Inside a robot arm's 102 mm wide cast tube, this housing joins the output bearing, strain-wave gear and motor of one joint, and passes the torque to the tube's two halves. Measured back from the joint's seam, the 76 mm bearing ends at 6 mm, the 85 x 10 mm ring gear starts at 36 and the motor's face lies at 44. The bearing's clamp ring has ten M3 on 87 mm, the ring gear twelve M3 on 76 mm, and the motor four M3 on 91 mm.

At 15 mm, each half tube offers a flat pad 45 mm from the axis for two 8 mm dowels 26 mm apart, and two 11 mm lugs for M4 screws, 46 mm either side of the axis and ending 9 mm from the parting. One dowel of the four may be left out; the other on its pad then stands in a slot 1 mm longer than the dowel is thick, across the joint's axis. The joint's brake slips at up to 145 N m; 200 a year.

Bearing seat and gear seat decide how well the gear meshes, so the body is turned from 6061-T6 and the tube's seats are milled afterwards. Outside it is 97 mm, which clears the raw casting. Only the two ears for the lugs have a 100 mm land.

The bore is 70 mm between the seats. That leaves a shoulder behind the bearing, and another in front of the ring gear for its twelve threads. At about 2.5 kN a screw these hold 12 x 2,500 x 0.15 x 0.038 = 171 N m by friction, above the brake's 145. Round the 85 mm gear seat the wall is 6 mm, and the motor's M3 threads run down its middle.

Two flats at 45 mm meet the pads. The pads push with equal and opposite force, 145 / (2 x 0.045) = 1,610 N each. Two dowels share that at 15 MPa in holes 6.6 mm deep; a lone one in a round hole would bear 31 MPa. In its slot it takes none of the torque, and the lugs hold the ears instead, with 145 / (2 x 0.046) = 1,580 N each, or about 26 MPa on some 60 mm2. Four 15 mm pockets give the lugs room and leave ears 18 mm thick, tapped right through for M4.

The model, in FreeCAD:

```python
"""Long gear housing. z = 0 is the joint's seam and z points to the output, so what lies back from the seam is negative."""

import math
import FreeCAD as App
import Part
from FreeCAD import Vector

# M3 thread
PITCH, CORE = 0.5, 2.5
RUN_OUT = 5  # pitches that a blind hole is drilled past its thread
EDGE = 0.4  # lead-in chamfer
BOND = 0.06  # room for a bond: half of it is added to the bearing seat's diameter
CLAMP_GAP, CLAMP_LIP = 0.2, 1

od, face, back, bore = 97, 2, -44, 70
roller = (60, 76, 8)
ring, ring_z = 85, (-36, -46)
clamp_screws = (87, range(18, 360, 36))
motor_screws = 91
MOTOR_ANGLES = (35, 145, 215, 325)
ring_screws = (76, 12)
top = face - CLAMP_LIP - CLAMP_GAP  # of the gear housing

# the collar
at = 15
land = (100, 4)
ear, ear_half = 46, 9
pocket, screw = 15, 4
crown, proud = 45, 5.4
dowel, pitch = (8, 12), 26


def ring_of(d, angles):
    """Points on a circle: at the given angles, or so many of them from 0."""
    angles = [360 * k / angles for k in range(angles)] if isinstance(angles, int) else angles
    return [(d / 2 * math.cos(math.radians(a)), d / 2 * math.sin(math.radians(a))) for a in angles]


def turned(points):
    """A solid of revolution about z from (radius, z) points."""
    corners = [Vector(r, 0, z) for r, z in points]
    profile = Part.Face(Part.makePolygon(corners + corners[:1]))
    return profile.revolve(Vector(0, 0, 0), Vector(0, 0, 1), 360)


def tapped(size, thread):
    """A blind tapped hole from z = 0 down, with the tap drill's run-out and point."""
    deep, r = thread + RUN_OUT * PITCH, CORE / 2
    return turned([(0, 0), (size / 2, 0), (size / 2, -thread), (r, -thread), (r, -deep), (0, -deep - r * math.tan(math.radians(20)))])


def gear_housing_section():
    outer, inner, ring_r = od / 2, bore / 2, ring / 2
    roller_r, roller_end = (roller[1] + BOND / 2) / 2, face - roller[2]
    return [
        (outer - EDGE, top), (outer, top - EDGE),
        (outer, back + EDGE), (outer - EDGE, back),
        (ring_r + EDGE, back), (ring_r, back + EDGE),
        (ring_r, ring_z[0]),
        (inner + EDGE, ring_z[0]), (inner, ring_z[0] + EDGE),
        (inner, roller_end - EDGE), (inner + EDGE, roller_end),
        (roller_r, roller_end),
        (roller_r, top - EDGE), (roller_r + EDGE, top),
    ]


def collar_land(z):
    """The collar's land, which stays on the ears alone."""
    r, low, high = land[0] / 2, z - land[1], z + land[1]
    bead = turned([(crown, low), (r - EDGE, low), (r, low + EDGE), (r, high - EDGE), (r - EDGE, high), (crown, high)])
    return bead.common(Part.makeBox(2 * ear_half, 2 * land[0], 4 * land[1], Vector(-ear_half, -land[0], z - 2 * land[1])))


def gear_housing_threads():
    """Points, the face that they lie in, its side, and the M3 thread's length."""
    return [
        (ring_of(*clamp_screws), top, 1, 6.5),
        (ring_of(motor_screws, MOTOR_ANGLES), back, -1, 8),
        (ring_of(*ring_screws), ring_z[0], -1, 7),
    ]


def cut_ears(part, z):
    """A collar's flats, dowel holes and ears."""
    low, high = z - ear_half - 0.5, z + ear_half + 0.5
    flats = [Part.makeBox(10, 60, high - low, Vector(x, -30, low)) for x in (crown, -crown - 10)]
    part = part.cut(flats)
    holes = []
    for way in (1, -1):
        for side in (1, -1):
            outward = Vector(side, 0, 0)
            dowel_floor = Vector(side * (crown + proud - dowel[1]), way * pitch / 2, z)
            holes.append(Part.makeCylinder(dowel[0] / 2, dowel[1], dowel_floor, outward))
            holes.append(Part.makeCylinder(pocket / 2, 40, Vector(side * ear_half, way * ear, z), outward))
    part = part.cut(holes)
    screws = [Part.makeCylinder(screw / 2, 2 * ear_half, Vector(-ear_half, way * ear, z), Vector(1, 0, 0)) for way in (1, -1)]
    return part.cut(screws)


housing = turned(gear_housing_section()).fuse(collar_land(-at))

threads = []
for points, z, side, thread in gear_housing_threads():
    hole = tapped(3, thread)
    if side < 0:
        hole.rotate(Vector(0, 0, 0), Vector(1, 0, 0), 180)
    threads += [hole.translated(Vector(x, y, z)) for x, y in points]
housing = housing.cut(threads)

housing = cut_ears(housing, -at)

result = housing.removeSplitter()
Part.show(result)
```
